This is the catch for a draw latch on a case lid. It must also be the latch's spring, because nothing else in the latch gives much.

Datum: the lid's closing edge and face, on the latch's centreline.

- Fixed by two 3 mm rivets, 6.5 mm back from the edge and 13.5 mm either side.
- It hooks a loop of 2.5 mm wire whose bar is straight for 17.3 mm. Shut, the bar's centre is 5.5 mm back and 5.2 mm up, pulled toward the edge.
- The pull is about 85 N when shut and peaks at up to 270 N. The hook must give about 1 mm in all and spring back every time.
- Free area on the lid: 50 mm back from the edge and 40 mm wide.
- Bare metal is welcome if it stays bright.
- Two per case, 120,000 a year.

A spring that gives a millimetre needs length, and there is only 50 mm of lid. So the strip doubles back: two arms run rearward from the rivets, and a tongue between them returns to the edge and curls up into the hook. All of it is one plate, 36 mm wide, from a progressive die.

In the shut latch the tongue's ramp rises 2.5°. A part made to that shape would miss its pull and its give: 85 N bends the hook down by more than 2 mm, and only 1.2 mm is free beneath it. So the die bends the ramp 6° further, to 8.5°, which lifts the free hook by 2.9 mm. The model shows the tongue free.

The material is stainless spring steel 301, 0.8 mm thick. The bar pulls 4.8 mm above the plate's middle plane, which at 270 N makes 1,296 Nmm. Beside the reliefs the two arms are 7.4 mm wide each. Their modulus there is 1.58 mm³ together, so they see about 820 MPa. The rivet holes leave only 5.1 mm of each arm, 1.09 mm³ together. There the 5.2 mm heads hold the strip down 2.6 mm behind the holes' middle, and its front edge bears 6 mm before it, so about 0.7 of the moment passes, which makes about 830 MPa. Mild steel would stay bent. The reliefs raise the stress further at their edges, so a closing test must confirm that the strip springs back.

The hook's inside radius is 3.2 mm, four thicknesses, which hard strip can take. The tongue's 17 mm just fits the bar's straight part, so it supports the wire close to its corners.

The 1.2 mm slits beside the tongue end in round reliefs of 3 mm diameter, since square ends would concentrate the stress where the plate bends most.

The model, in CadQuery:

```python
"""Keeper, with its tongue free; in the shut latch, the ramp sits 6 degrees lower."""

from math import cos, radians, sin
import cadquery as cq

HOLE = 3.2
RIVET_LINE = 6.5  # from the lid's closing edge
HOOK = (5.5, 5.2)
WIRE = 2.5
KEEPER_W, KEEPER_L, KEEPER_RIVETS, TONGUE_W = 36, 46, 27, 17
SLIT, RELIEF_D, RELIEF_BACK = 1.2, 3, 2.5  # each slit beside the tongue ends in a round relief, behind the ramp's foot
KEEPER_T, RAMP, CROOK_R, CROOK_LIP = 0.8, 2.5, 3.2, 1  # the long tongue and the arms beside it are the latch's spring
RAMP_FREE, HOOK_BITE = 6, 0.4  # the tongue is bent so many degrees further than it sits, and its crook reaches so far into the shut loop
RAMP_BEND = RAMP + RAMP_FREE  # the free ramp, as the die leaves it
RAMP_L = (HOOK[1] - KEEPER_T - CROOK_R) / sin(radians(RAMP))
RAMP_FOOT = HOOK[0] + HOOK_BITE + CROOK_R - WIRE / 2 + RAMP_L * cos(radians(RAMP))


def span(x0, x1, y0, y1):
    """A plate between its edges."""
    return (
        cq.Workplane("XY")
        .center((x0 + x1) / 2, (y0 + y1) / 2)
        .rect(abs(x1 - x0), abs(y1 - y0))
        .extrude(KEEPER_T)
    )


def on_bend(centre, radius, angle):
    """A point of a bend in the tongue's section, its angle taken from straight below the centre."""
    return (centre[0] - radius * sin(radians(angle)), centre[1] - radius * cos(radians(angle)))


def keeper_outline():
    relief_x, relief_y = (TONGUE_W + SLIT) / 2, RAMP_FOOT + RELIEF_BACK
    slits = (
        cq.Workplane("XY")
        .pushPoints([(-relief_x, relief_y - RELIEF_D / 2), (relief_x, relief_y - RELIEF_D / 2)])
        .rect(SLIT, RELIEF_D)
        .extrude(KEEPER_T)
    )
    reliefs = (
        cq.Workplane("XY")
        .pushPoints([(-relief_x, relief_y), (relief_x, relief_y)])
        .circle(RELIEF_D / 2)
        .extrude(KEEPER_T)
    )
    return (
        span(-KEEPER_W / 2, KEEPER_W / 2, 0.5, KEEPER_L)
        .edges("|Z")
        .fillet(3)
        .cut(span(-TONGUE_W / 2 - SLIT, TONGUE_W / 2 + SLIT, 0, RAMP_FOOT + 1))
        .cut(slits)
        .cut(reliefs)
    )


# centres of the bends at the ramp's foot and in the crook
foot = (RAMP_FOOT, KEEPER_T + CROOK_R)
crook = (RAMP_FOOT - RAMP_L * cos(radians(RAMP_BEND)), foot[1] + RAMP_L * sin(radians(RAMP_BEND)))
outer_r = CROOK_R + KEEPER_T

tongue = (
    cq.Workplane("YZ")
    .moveTo(RAMP_FOOT + 1, 0)
    .lineTo(RAMP_FOOT, 0)
    .threePointArc(on_bend(foot, outer_r, RAMP_BEND / 2), on_bend(foot, outer_r, RAMP_BEND))
    .lineTo(*on_bend(crook, outer_r, RAMP_BEND))
    .threePointArc(on_bend(crook, outer_r, 90), on_bend(crook, outer_r, 180 + RAMP_FREE))
    .polarLine(CROOK_LIP, -RAMP_FREE)
    .polarLine(KEEPER_T, -90 - RAMP_FREE)
    .polarLine(CROOK_LIP, 180 - RAMP_FREE)
    .threePointArc(on_bend(crook, CROOK_R, 90), on_bend(crook, CROOK_R, RAMP_BEND))
    .lineTo(*on_bend(foot, CROOK_R, RAMP_BEND))
    .threePointArc(on_bend(foot, CROOK_R, RAMP_BEND / 2), (RAMP_FOOT, KEEPER_T))
    .lineTo(RAMP_FOOT + 1, KEEPER_T)
    .close()
    .extrude(TONGUE_W / 2, both=True)
)

rivets = (
    cq.Workplane("XY")
    .pushPoints([(-KEEPER_RIVETS / 2, RIVET_LINE), (KEEPER_RIVETS / 2, RIVET_LINE)])
    .circle(HOLE / 2)
    .extrude(KEEPER_T)
)

result = keeper_outline().union(tongue).cut(rivets)
```
